This pinion carries a servo motor's torque to the first gear wheel of a robot's swivel drive. Distances run from the motor's flange face along its shaft.

- Motor shaft: 35 mm diameter, 79 mm long, 10 mm key, M8 thread in its end.
- Wheel: 109 teeth, module 2.5, 20° pressure angle, from 167 to 191 mm. The shafts are 162.5 mm apart.
- Ball bearing 60 × 95 × 18 mm, from 82 to 100 mm. It takes the tooth force and is put on from the tooth end.
- Lip seal for a 60 mm track, from 108 to 118 mm. It also passes over the teeth.
- Torque 35 N m rated and 87 N m peak, both ways, at up to 3,900 rpm.
- Grease on the tooth side, which must not reach the motor.
- 600 a year.

The shaft distance and the wheel fix 21 teeth. Their tip diameter is 57.5 mm, so bearing and seal pass over them. At peak torque the teeth carry 87 / 0.02625 = 3.3 kN, about 170 MPa in bending over the wheel's 24 mm, so I case-harden 16MnCr5 and hob the teeth. They are 27 mm wide and overlap the wheel on both sides.

Behind them a 42 mm neck lies below the 46.25 mm root circle and lets the hob run out. The hub is ground to 60.015 mm for the bearing's press fit and the seal. A 68 mm shoulder at 82 mm locates the bearing.

When the pinion goes in, the seal's lip has to climb onto the hub's edge toward the teeth. A plain 0.8 mm chamfer at 45° would start at 58.4 mm and could cut the lip, which would then let grease through to the motor. So the hub runs on past the seal to 125 mm, and its last 4 mm taper from 60 to 56 mm: a shallow cone that rises 2 mm.

The 35 mm bore sits on the keyed shaft. Its keyway ends in a 12 mm cross hole, because a slotting tool needs somewhere to run out in a blind bore. One M8 screw through the centre draws the pinion on, with its head sunk in the tooth end. Its hole would lead grease past the lip seal to the motor, so a bonded seal washer, 14 mm across and 1 mm thick, goes under the head; the counterbore is 9 mm deep to take both.

The model, in build123d:

```python
"""S pinion, of the swivel drive. z = 0 is the motor's flange face, and the shaft points toward -z: the brief's distances are negative here."""

import math
from collections import namedtuple
from functools import cache
from build123d import *

LEAD_IN = 1
EDGE_BREAK = 0.8
DRILLED = 20
BEARING_FIT = 0.015
CLEARANCE = {3: 3.4, 4: 4.5, 5: 5.5, 6: 6.6, 8: 9, 10: 11, 12: 13.5, 16: 17.5, 20: 22}
COUNTERBORE = {5: 10, 6: 11, 8: 15, 10: 18, 12: 20, 16: 26}


def polar(radius, angle):
    return (radius * math.cos(math.radians(angle)), radius * math.sin(math.radians(angle)))


CENTRE = ((0, 0),)
MODULE, BACKLASH, WHEEL_WIDTH = 2.5, 0.12, 24
S_TEETH = (21, 109)
ARM_TEETH = (18, 26)
PINION_START = 19
PINION_SHOULDER = 82
PINION_SEAL_SEAT = 118
PINION_END = 192
PINION_BEARING = (60, 95, 18)
Plug = namedtuple("Plug", "piece thread poles across height reach")  # height and reach of the cable's outlet
POWER_PLUG = Plug("Power plug", (40, 1.5), 8, 46, 52, 50)
Motor = namedtuple("Motor", "square pilot bolt_circle bolt shaft reach key frame brake length rotor stator stack rear bearing plug")
BIG_MOTOR = Motor(180, 114.3, 200, 12, 35, 79, (10, 3.3), 135, 190, 235, 120, 162, (23, 131), 135, (35, 72, 17), POWER_PLUG)
SEAL_LEAD_IN, PINION_SEAL_RISE = 4, 2  # length and rise of the cone on which the seal's lip climbs onto the hub
RING_LEAD_ANGLE = 20


def outline(points):
    """A face through (x, y) corners; a third number rounds that corner."""
    spots, turns = [Vector(p[0], p[1]) for p in points], []
    for k, (point, spot) in enumerate(zip(points, spots)):
        if len(point) < 3 or not point[2]:
            turns.append((spot,))
            continue
        back, on = (spots[k - 1] - spot).normalized(), (spots[(k + 1) % len(spots)] - spot).normalized()
        half = math.acos(back.dot(on)) / 2
        leg, rise = point[2] / math.tan(half), point[2] / math.sin(half) - point[2]
        turns.append((spot + back * leg, spot + (back + on).normalized() * rise, spot + on * leg))
    edges = []
    for turn, following in zip(turns, turns[1:] + turns[:1]):
        if len(turn) == 3:
            edges.append(Edge.make_three_point_arc(*turn))
        edges.append(Edge.make_line(turn[-1], following[0]))
    face = Face(Wire(edges))
    return face if face.normal_at().Z > 0 else -face


def facing(x, y, z, way):
    """The plane through a point that looks along way."""
    return Plane((x, y, z), x_dir=(0, 1, 0) if abs(way[0]) == 1 else (1, 0, 0), z_dir=way)


FRONT = (1, 0, 0)


def turned(profile, plane=Plane.XY):
    """A solid of revolution from (radius, height) corners, about the plane's normal."""
    with BuildPart() as part:
        with BuildSketch(Plane.XZ):
            add(outline(profile))
        revolve(axis=Axis.Z)
    return part.part if plane == Plane.XY else plane * part.part


def tube(bore, outside, z0, z1):
    return turned(((bore / 2, z0), (outside / 2, z0), (outside / 2, z1), (bore / 2, z1)))


def block(x0, x1, y0, y1, z0, z1, edge=0):
    with BuildPart() as part:
        with Locations(((x0 + x1) / 2, (y0 + y1) / 2, (z0 + z1) / 2)):
            Box(x1 - x0, y1 - y0, z1 - z0)
        if edge:
            fillet(part.edges(), edge)
    return part.part


Holes = namedtuple("Holes", "points d depth thread sink sunk reamed below lead chamfer", defaults=(0, 0, 0, False, 0, 0, 0))
Pad = namedtuple("Pad", "plane size bores core holes spigot undercuts window rim", defaults=(0, (), None, (), None, (), None, None))


def hole_steps(holes):
    """(diameter, depth) from the mouth inward; a tap's drill goes three pitches deeper."""
    steps = [(holes.sink, holes.sunk)] * bool(holes.sunk) + [(holes.d, holes.depth)] * bool(holes.d)
    return steps + [(round(holes.d - holes.thread, 1), holes.depth + 3 * holes.thread)] * bool(holes.thread)


def stepped(steps, lead_in=0, above=0):
    """The room of a stepped hole under z = 0."""
    profile, top = [(0, above)], above
    for diameter, depth in steps:
        profile += [(diameter / 2, top), (diameter / 2, -depth)]
        top = -depth
    if lead_in:
        profile[1:2] = [(steps[0][0] / 2 + lead_in, 0), (steps[0][0] / 2, -lead_in)]
    return turned(profile + [(0, top)])


def hole_room(holes):
    room, radius = stepped(hole_steps(holes), holes.chamfer), holes.d / 2
    if holes.lead:
        room += turned(((0, 0), (radius + holes.lead * math.tan(math.radians(RING_LEAD_ANGLE)), 0), (radius, -holes.lead), (0, -holes.lead)))
    return room


def rim_chamfer(width, height, radius):
    """What a chamfer takes from the rim of a face at z = 0."""
    if width == 2 * radius:
        return turned(((radius - 2 * EDGE_BREAK, EDGE_BREAK), (radius + EDGE_BREAK, -2 * EDGE_BREAK), (radius + 4 * EDGE_BREAK, EDGE_BREAK)))
    with BuildPart() as part:
        for grow, taper, mode in ((EDGE_BREAK + 0.1, -45, Mode.ADD), (EDGE_BREAK, 45, Mode.SUBTRACT)):
            with BuildSketch(Plane.XY.offset(-2 * EDGE_BREAK)):
                RectangleRounded(width + 2 * grow, height + 2 * grow, radius + grow)
            extrude(amount=3 * EDGE_BREAK, taper=taper, mode=mode)
    return part.part


def machined(blank, pads):
    """The blank with the bores, holes and chamfers of its pads."""
    bores = [pad.plane * stepped(pad.bores + ((pad.core,) if pad.core else ()), LEAD_IN) for pad in pads.values() if pad.bores]
    bores += [pad.plane * tube(0, diameter, -bottom, -top) for pad in pads.values() for diameter, top, bottom in pad.undercuts]
    bores += [pad.plane * rim_chamfer(*pad.rim) for pad in pads.values() if pad.rim]
    patterns = [(pad.plane.offset(-holes.below), holes.points, hole_room(holes)) for pad in pads.values() for holes in pad.holes]
    with BuildPart() as part:
        add(blank)
        if bores:
            add(bores, mode=Mode.SUBTRACT)
        if patterns:
            add([plane.location * Pos(*point) * hole for plane, points, hole in patterns for point in points], mode=Mode.SUBTRACT)
    return part.part


Round = namedtuple("Round", "start outside bore pads leads", defaults=((), {}, {}))


def contour(start, steps, inside=False, leads=()):
    """(radius, z) along stepped diameters, with a lead-in on every turned corner that stands out: a seal's at the heights in leads."""
    radii, out = [d / 2 for d, _ in steps], -1 if inside else 1
    levels, points = [start] + [z for _, z in steps], []
    for k, radius in enumerate(radii):
        for other, z, way in ((k - 1, levels[k], 1), (k + 1, levels[k + 1], -1)):
            proud = radius > (DRILLED / 2 if inside else 0) and (not 0 <= other < len(radii) or out * (radius - radii[other]) > EDGE_BREAK)
            rise, length = (leads[z], SEAL_LEAD_IN) if z in leads else (EDGE_BREAK, EDGE_BREAK)
            points += [(radius - out * rise, z), (radius, z + way * length)][::way] if proud else [(radius, z)]
    return list(dict.fromkeys(points))


def round_piece(shape):
    bore = shape.bore or ((0, shape.outside[-1][1]),)
    return machined(turned(contour(shape.start, shape.outside, leads=shape.leads) + contour(shape.start, bore, True)[::-1]), shape.pads)


Gear = namedtuple("Gear", "blank teeth z0 z1 keyway", defaults=(None,))


def tip_diameter(teeth):
    return MODULE * (teeth + 2)


def pinion(teeth, motor, end, hub, screw, leads=()):
    """A pinion whose stepped hub sits on the motor's keyed shaft, drawn on by one axial screw. The keyway runs out in a cross hole."""
    width, (across, top), run_out = WHEEL_WIDTH + 3, hub[-1], 8 - motor.reach
    bore = ((COUNTERBORE[screw], screw + 1 - end), (CLEARANCE[screw], -motor.reach), (motor.shaft, top))
    pads = {"run-out": Pad(facing(across / 2, 0, run_out, FRONT), holes=(Holes(CENTRE, motor.key[0] + 2, across / 2 - 4),))}
    return Gear(Round(-end, ((tip_diameter(teeth), width - end), *hub), bore, pads, leads), teeth, -end, width - end, (motor.key[0], motor.shaft / 2 + motor.key[1], run_out, top))


PINION_HUB_END = -PINION_SEAL_SEAT - 3 - SEAL_LEAD_IN  # the cone lies wholly beyond the seal
PINION_HUB = PINION_BEARING[0] + BEARING_FIT  # the bearing is pressed on against the shoulder, and goes in with the motor
S_PINION, ARM_PINION = (pinion(teeth[0], BIG_MOTOR, PINION_END, ((neck, PINION_HUB_END), (PINION_HUB, -PINION_SHOULDER), (68, -PINION_START)), 8, {PINION_HUB_END: PINION_SEAL_RISE}) for teeth, neck in ((S_TEETH, 42), (ARM_TEETH, 38)))


def toothed(teeth):
    """The outline of a 20 degree involute gear with a tooth on +x."""
    pitch = MODULE * teeth / 2
    base, root, tip = pitch * math.cos(math.radians(20)), pitch - 1.25 * MODULE, pitch + MODULE
    involute = lambda radius: math.tan(a := math.acos(min(base / radius, 1))) - a
    half = lambda radius: math.degrees((math.pi * MODULE / 2 - BACKLASH) / (2 * pitch) + involute(pitch) - involute(radius))
    foot = root + 0.2 * MODULE
    flank = [(radius, half(radius)) for radius in (foot + (tip - foot) * k / 5 for k in range(6))]
    edges = []
    for k in range(teeth):
        middle, following = 360 * k / teeth, 360 * (k + 1) / teeth
        rising = [Vector(*polar(radius, middle - angle)) for radius, angle in flank]
        falling = [Vector(*polar(radius, middle + angle)) for radius, angle in reversed(flank)]
        edges += [Edge.make_spline(rising), Edge.make_line(rising[-1], falling[0]), Edge.make_spline(falling),
                  Edge.make_three_point_arc(falling[-1], polar(root, (middle + following) / 2), polar(foot, following - flank[0][1]))]
    return Face(Wire(edges))


def gear_piece(gear):
    with BuildPart() as part:
        add(round_piece(gear.blank))
        with BuildSketch(Plane.XY.offset(gear.z0)):
            Circle(tip_diameter(gear.teeth) / 2 + 2)
            add(toothed(gear.teeth), mode=Mode.SUBTRACT)
        extrude(amount=gear.z1 - gear.z0, mode=Mode.SUBTRACT)
        if gear.keyway:
            width, floor, z0, z1 = gear.keyway
            add(block(0, floor, -width / 2, width / 2, z0, z1), mode=Mode.SUBTRACT)
    return part.part


@cache
def make_s_pinion():
    return gear_piece(S_PINION)


result = make_s_pinion()
```
